- Nine cross wires carry the food on a grill rack. This piece props them at mid-span.
- Positions are from the front rod's axis: y to the rear, z up.
- Front end: meets the front rod, 6.5 mm round, axis at y = 0, z = 0.
- Rear end: meets the frame's rear edge, 5.2 mm round, axis at y = 250, z = 0. Both bars are 304 stainless and run square to this piece.
- Cross wires: undersides at z = 2.6, the first at y = 27, then every 24.5 mm. All must touch, and are welded on.
- Load: 14.7 N at the middle, at 300 C, with 3.5 mm of sag at most.
- Fat, food contact and daily scrubbing.
- 5,000 a year.

Sag decides the diameter. Over the 244 mm between the bars, a 3.6 mm steel wire sags 14.7 x 244³ / (48 x 179,000 x 8.24) = 3.0 mm at 300 C. A 3.2 mm wire would sag 4.8 mm. The stress is 196 MPa, which drawn wire bears, but the cross wires' welds soften it: to be tested hot.

The wire is straight 304 stainless, like the bars it is welded to. Its axis lies 0.8 mm above theirs, which brings its top to z = 2.6, where every cross wire touches it.

It is straightened from coil and cut square, with 1.7 mm of extra length: 1 mm for the front joint and 0.7 mm for the rear. Resistance butt welding upsets that into a bead at each end, which flares over the last 2 mm and saddles the bar. No filler is needed, and the joint has no open gap to hold fat.

The model, in CadQuery:

```python
"""Centre wire. Props the cross wires at mid-span, with the ends as welded to the front rod and the rear edge.

Here z = 0 is this wire's own axis, 0.8 mm above the front rod's; y is from the front rod's axis.
"""

import cadquery as cq

ROD_D = 6.5
FRAME_D = 5.2
FRAME_DEPTH = 250  # between the axes of front rod and rear edge
FRAME_LEG = FRAME_DEPTH - ROD_D / 2
CENTRE_D = 3.6
CENTRE_LENGTH = FRAME_LEG - FRAME_D / 2
CENTRE_RISE = (FRAME_D - CENTRE_D) / 2  # its top is level with the frame's
BEAD_LENGTH = 2  # along the wire, from the bar's skin
BEAD_INSET = 0.2  # the foot stays this far below the bar's crown


def weld_bead(d, bar_d, rise=0):
    """The upset end of a wire that comes from +Y and saddles a bar along X, whose axis lies lower by rise."""
    bar = cq.Workplane("YZ", origin=(0, 0, -rise)).circle(bar_d / 2).extrude(bar_d, both=True)
    return (
        cq.Workplane("XZ", origin=(0, 0, -rise))
        .circle(bar_d / 2 - BEAD_INSET)
        .workplane(offset=-bar_d / 2 - BEAD_LENGTH)
        .center(0, rise)
        .circle(d / 2)
        .loft()
        .cut(bar)
    )


wire = (
    cq.Workplane("XZ", origin=(0, ROD_D / 2 + BEAD_LENGTH, 0))
    .circle(CENTRE_D / 2)
    .extrude(-(CENTRE_LENGTH - 2 * BEAD_LENGTH))
    .union(weld_bead(CENTRE_D, ROD_D, CENTRE_RISE))
    .union(
        weld_bead(CENTRE_D, FRAME_D, CENTRE_RISE)
        .rotate((0, 0, 0), (0, 0, 1), 180)
        .translate((0, FRAME_DEPTH, 0))
    )
)

result = wire
```
